Two chain pulleys hang under the head of a stacker's inner mast, each on a pin between two of these parts.

- The head is a steel bar 100 mm deep. Its underside is 65 mm above the pin's axis, and the axis is 66 mm from the bar's rear face and 34 from its front face.
- The pin is 25 mm thick. It must neither turn nor wander.
- The pulley is 116 mm in diameter and needs a free gap of 40 mm between the two parts.
- Each chain pulls with 7.97 kN on both sides of its pulley, so 8 kN comes down on each part, for 600,000 lifts.
- A flat cover plate lies on the bar's rear face and hangs down past this part.
- The pins must come out when a pulley's bearing wears.
- A truck has two pulleys, which makes 800 of these a year.

Each lug hangs in tension from the bar. I cut it from 12 mm S355 plate and weld its top edge to the bar over the full 100 mm depth. That makes it 100 mm wide and 99 high, flush with the bar at front and rear.

The stresses are low, which suits so many lifts. The pin presses with 8,000 / (25 x 12) = 27 MPa. Below the hole 21.5 mm of plate remain, so the shear there is 8,000 / (2 x 21.5 x 12) = 16 MPa.

The lower corners are rounded, the front one to R24. The pin's holes are reamed in line through the welded head, since welding would pull separately finished holes out of line. An M6 set screw enters from the front edge and bears on the pin. It stops the pin from turning, and a fitter can reach it from the front.

CAD program (OpenSCAD, mm):

```openscad
// Pulley lug. Hangs under the head bar, with the pin's hole at the origin.

$fn = 96;

INNER_X = -4;
INNER_TOP = 2100;
HEAD_H = 40;
HEAD_Z = INNER_TOP - HEAD_H;
PULLEY_X = 62;
PULLEY_Z = 1995;
PULLEY_PIN_D = 25;
LUG_T = 12;
LUG_R = 34;

eps = 0.01;

back = INNER_X - PULLEY_X;
top = HEAD_Z - PULLEY_Z;

// A through hole for a pin or spigot, up along z, with a lead-in.
module seat(d, depth) {
    rotate_extrude()
        polygon([
            [0, -eps],
            [d / 2 + 0.6 + eps, -eps],
            [d / 2, 0.6],
            [d / 2, depth + eps],
            [0, depth + eps]
        ]);
}

// The lug's side view, rounded at its lower corners.
module outline() {
    hull() {
        translate([back, 0]) square([LUG_R - back, top]);
        translate([back + 10, -LUG_R + 10]) circle(10);
        translate([10, -10]) circle(LUG_R - 10);
    }
}

module lug() {
    difference() {
        translate([0, LUG_T, 0])
            rotate([90, 0, 0])
                linear_extrude(LUG_T) outline();

        rotate([-90, 0, 0]) seat(PULLEY_PIN_D, LUG_T);

        // set screw on the pin
        translate([0, LUG_T / 2, 0])
            rotate([0, 90, 0])
                cylinder(d = 6, h = LUG_R + eps);
    }
}

lug();
```
